An above-elbow arm prosthesis needs a part that carries load from a steel neck hub into the plastic socket round the stump. Take the hub's shoulder as datum: it is 25 mm across, with a 2.5 mm bevel at its rim for a permanent joint, and an 18.9 mm pilot rises 3.7 mm from it. A friction lining, 25 mm outside and 17.5 mm inside, must sit flat across this part and the pilot's end.

On two opposite sides the socket offers a groove for the part. The groove's inner face starts 17.6 mm from the axis and 7.9 mm above the datum, leans out 29° from the axis, and is backed by plastic. The groove is 18.4 mm wide at that start and 13.4 mm at its closed end, 44.2 mm up the slope, and leaves 4.1 mm of depth under a cover. Two 4 mm copper rivets cross each groove, 28 and 39 mm up the slope, and nothing may stand proud outside. The joint sees 30 Nm of bending in any direction, and sweat. 200 are needed a year.

If the rivets alone carry 30 Nm in the legs' plane, they sit on average 34 mm from the axis, so each side takes 30 / 0.068 = 440 N. About 23 mm in, at the bend, that is some 10 Nm. Square to that plane the legs twist instead, which needs a test.

I laser-cut one strip of 4 mm S355 and bend both legs up to the 29° slope. The legs are 18 mm wide at the root. A 0.3 mm facing cut levels the plate with the pilot for the lining and leaves 3.7 mm, so the stress is about 250 MPa. A 3 mm plate, faced to 2.7 mm, would pass 450 MPa and yield.

Each 44 mm leg narrows to 13 mm. The 4.1 mm holes, drilled after bending, are countersunk to 7 mm outside, so that the rivets' tails finish flush. A 19 mm hole centres it on the pilot for welding. Its edge lies only 1.5 mm from the bends, so it too is bored after bending. Once welded and faced, part and hub are zinc-plated against sweat.

The model, in FreeCAD:

```python
"""Stirrup."""

import math
import FreeCAD as App
import Part
from FreeCAD import Vector

STIRRUP_T, STIRRUP_W, STIRRUP_TIP_W, STIRRUP_R, STIRRUP_FLAT, STIRRUP_SPLAY, STIRRUP_LEG = 4, 18, 13, 7.5, 11, 29, 44
RIVET_HOLE = 4.1
RIVET_SINK_D = 7
RIVET_AT = (28, 39)
HUB_D = 25
HUB_PILOT_D = 19
SEAT_D, SEAT_SKIM = 25.4, 0.3  # stirrup and pilot are faced as one for the upper lining


def sind(angle):
    return math.sin(math.radians(angle))


def cosd(angle):
    return math.cos(math.radians(angle))


LEG = App.Placement(
    Vector(0, -STIRRUP_FLAT - STIRRUP_R * cosd(STIRRUP_SPLAY), STIRRUP_T + STIRRUP_R * (1 - sind(STIRRUP_SPLAY))),
    App.Rotation(Vector(1, 0, 0), STIRRUP_SPLAY),
)


def stirrup_base():
    hub = Part.makeCylinder(HUB_D / 2, STIRRUP_T)
    hub = hub.common(Part.makeBox(HUB_D, 2 * STIRRUP_FLAT, STIRRUP_T, Vector(-HUB_D / 2, -STIRRUP_FLAT, 0)))
    return hub.fuse(Part.makeBox(STIRRUP_W, 2 * STIRRUP_FLAT, STIRRUP_T, Vector(-STIRRUP_W / 2, -STIRRUP_FLAT, 0)))


def stirrup_bend():
    x, y = STIRRUP_W / 2, -STIRRUP_FLAT
    profile = Part.makePolygon([
        Vector(-x, y, 0), Vector(x, y, 0), Vector(x, y, STIRRUP_T), Vector(-x, y, STIRRUP_T), Vector(-x, y, 0),
    ])
    return Part.Face(profile).revolve(Vector(0, y, STIRRUP_T + STIRRUP_R), Vector(-1, 0, 0), 90 - STIRRUP_SPLAY)


def stirrup_leg():
    """The leg upright, its inner face on y = 0, with the rivet holes sunk from outside."""
    outline = Part.makePolygon([
        Vector(-STIRRUP_W / 2, 0, 0),
        Vector(STIRRUP_W / 2, 0, 0),
        Vector(STIRRUP_TIP_W / 2, 0, STIRRUP_LEG),
        Vector(-STIRRUP_TIP_W / 2, 0, STIRRUP_LEG),
        Vector(-STIRRUP_W / 2, 0, 0),
    ])
    leg = Part.Face(outline).extrude(Vector(0, -STIRRUP_T, 0))
    tip_corners = [
        e for e in leg.Edges
        if abs(e.CenterOfMass.z - STIRRUP_LEG) < 0.01 and abs(e.CenterOfMass.y + STIRRUP_T / 2) < 0.01
    ]
    leg = leg.makeFillet(3, tip_corners)
    for z in RIVET_AT:
        seat = Vector(0, -STIRRUP_T, z)
        leg = leg.cut(Part.makeCylinder(RIVET_HOLE / 2, STIRRUP_T + 1, seat, Vector(0, 1, 0)))
        leg = leg.cut(Part.makeCone(RIVET_SINK_D / 2, 0, RIVET_SINK_D / 2, seat, Vector(0, 1, 0)))
    return leg


bend = stirrup_bend()
leg = stirrup_leg().transformed(LEG.toMatrix())
arms = []
for turn in (0, 180):
    arms += [s.rotated(Vector(0, 0, 0), Vector(0, 0, 1), turn) for s in (bend, leg)]

stirrup = stirrup_base().multiFuse(arms).removeSplitter()
stirrup = stirrup.cut(Part.makeCylinder(HUB_PILOT_D / 2, STIRRUP_T + 2, Vector(0, 0, -1)))
stirrup = stirrup.cut(Part.makeCylinder(SEAT_D / 2, STIRRUP_T, Vector(0, 0, STIRRUP_T - SEAT_SKIM)))

result = stirrup.removeSplitter()
Part.show(result)
```
